- This wheel rolls on a heating pipe and turns an encoder, so that a trolley knows its place in the row to 0.5 m in 100 m.
- Encoder shaft: 12 mm, 1,000 pulses a turn. It reaches 25 mm into the wheel from the inner face, and has a flat 5.5 mm from its axis over the last 22 mm.
- Pipe: 51 mm. Its crown is 58 mm from the same inner face, and wanders up to 8.3 mm to either side: the trolley has 4.7 mm of play each way at its axles, 700 mm from its middle, and can slew, while this wheel runs 1,234 mm from the middle.
- A spring presses the wheel down with about 11 N besides its own weight.
- Room: 100 mm in diameter.
- The pipe is painted. It may be wet and up to 20 degrees warmer than at calibration.
- Wanted: 100 a year.

A steel wheel would be heavy and could rust, and a rubber tread would wear and change its count. Acetal takes up little water and turns to a close size, so I turn the wheel from bar, tread and bore in one chucking to keep them true.

- Diameter is 92 mm: 289 mm a turn, or 0.29 mm a pulse.
- The shaft ends 25 mm in, but the pipe's crown is at 58 mm, so the wheel is 75 mm wide. Two grooves, 3 mm wide, divide it into three bands. The outer band runs from 52 to 75 mm and holds the crown over most of its wander, 49.7 to 66.3 mm. Below 52 mm the crown lies under a groove, and the pipe bears on the groove's edges. They are 46 mm from the axis like the rest of the tread, so the count stays true.
- An M5 set screw, 10 mm from the inner face, bears on the shaft's flat. Its hole is widened to 6 mm beyond a radius of 16 mm, so only the inner part is threaded.
- Warming by 20 degrees adds about 0.22%, or 0.22 m in 100 m.

CAD program (CadQuery, mm):

```python
"""Measuring wheel."""

import cadquery as cq

SET_SCREW_Z = 10
ODOMETER_D = 92
ODOMETER_W = 75
ODOMETER_SHAFT = 12


def make_measuring_wheel():
    band = (ODOMETER_W - 6) / 3
    wheel = (
        cq.Workplane("XY")
        .circle(ODOMETER_D / 2)
        .circle(ODOMETER_SHAFT / 2)
        .extrude(ODOMETER_W)
        .faces("<Z or >Z")
        .edges()
        .chamfer(1.5)
    )
    for z in (band, 2 * band + 3):
        groove = (
            cq.Workplane("XY", origin=(0, 0, z))
            .circle(ODOMETER_D / 2 + 1)
            .circle((ODOMETER_D - 5) / 2)
            .extrude(3)
        )
        wheel = wheel.cut(groove)
    for diameter, start in ((5, 0), (6, 16)):
        screw_hole = (
            cq.Workplane("YZ", origin=(start, 0, SET_SCREW_Z))
            .circle(diameter / 2)
            .extrude(ODOMETER_D - start)
        )
        wheel = wheel.cut(screw_hole)
    return wheel


result = make_measuring_wheel()
```
